Stones will hit the lowest part of our model boat's rudder, so that part must swing aft and up, then be pushed down by hand. You are designing it.

Datum: its M3 pivot bolt; x aft, z up. It laps the starboard face of a 4 mm blade and slips under clamped friction at 0.6 N·m.

- The rudder turns about an upright axis at x −16. The servo gives at least 0.12 N·m there; full helm puts 20 N sideways on this part at about z −23.
- Propeller: lowest tips at z −32, hub ending at x −41. This part reaches below the tips when down, and stays above them when up.
- Stops: a metal cheek with its lower end at z 11, from x −11 to −2. It stops the part when down, and again after 90°, by its aft end at x −2.

Fresh water, one a year.

It has to slip before anything breaks. The heel lies 46 mm below the bolt, so 0.6 N·m means it yields at 13 N there. That depth is also 14 mm below the propeller's tips.

The front edge is at x −28, which is 12 mm ahead of the rudder's axis. The water's pressure then acts close behind that axis, at about 5.5 mm, and 20 N asks for 0.11 N·m, just within the servo's 0.12. Swung up, this edge becomes the lowest, at z −28, 4 mm above the tips.

The heel is an arc of 28 mm radius with its lowest point plumb under the bolt, so it only rises as it swings. A lug 5 mm wide meets the cheek's lower end, and an aft shoulder 2 mm above the bolt meets its aft end after 90°.

Laser-cut plywood, 4 mm thick, drilled 3.2 mm and varnished, is light and simple to replace.

The part in CadQuery (millimetres):

```python
"""Rudder fin: x aft from the rudder's hinge pin, y up from the heel, z to port; the pivot bolt is at (16, 46)."""

import math

import cadquery as cq

HINGE_Z = 68
BLOCK_H = 22
BLOCK_L = 14
BLADE_T = 4
LEADING_X = 5.5
KICK_R = 10.5
KICK_Z = 46
KICK_X = LEADING_X + KICK_R
KICK_HOLE = 3.2
STOP_X = (8, 13)  # the fin's lug, which lies under the hinge block's cheek when it is down
BALANCE_X, BALANCE_Z = -12, (46, 52)  # the fin reaches ahead of the hinge pin, which relieves the servo
KICK_TOP, KICK_AFT = KICK_Z + KICK_X - BLOCK_L, 39  # the fin's aft shoulder, which lies against the end of the cheek when it is up
HEEL_R = KICK_X - BALANCE_X  # the heel lies plumb under the bolt, so it only rises as it swings

cheek = HINGE_Z - BLOCK_H / 2
heel_mid = HEEL_R * math.sqrt(0.5)

fin = (
    cq.Workplane("XY")
    .moveTo(KICK_X, 0)
    .threePointArc((KICK_X - heel_mid, HEEL_R - heel_mid), (BALANCE_X, HEEL_R))
    .lineTo(BALANCE_X, BALANCE_Z[0])
    .lineTo(STOP_X[0], BALANCE_Z[1])
    .lineTo(STOP_X[0], cheek)
    .lineTo(STOP_X[1], cheek)
    .lineTo(KICK_X, KICK_TOP)
    .lineTo(KICK_AFT, KICK_TOP)
    .close()
    .extrude(BLADE_T)
)

pivot = cq.Workplane("XY", origin=(KICK_X, KICK_Z, 0))
fin = fin.union(pivot.circle(KICK_R).extrude(BLADE_T))
fin = fin.cut(pivot.circle(KICK_HOLE / 2).extrude(BLADE_T))

result = fin
```
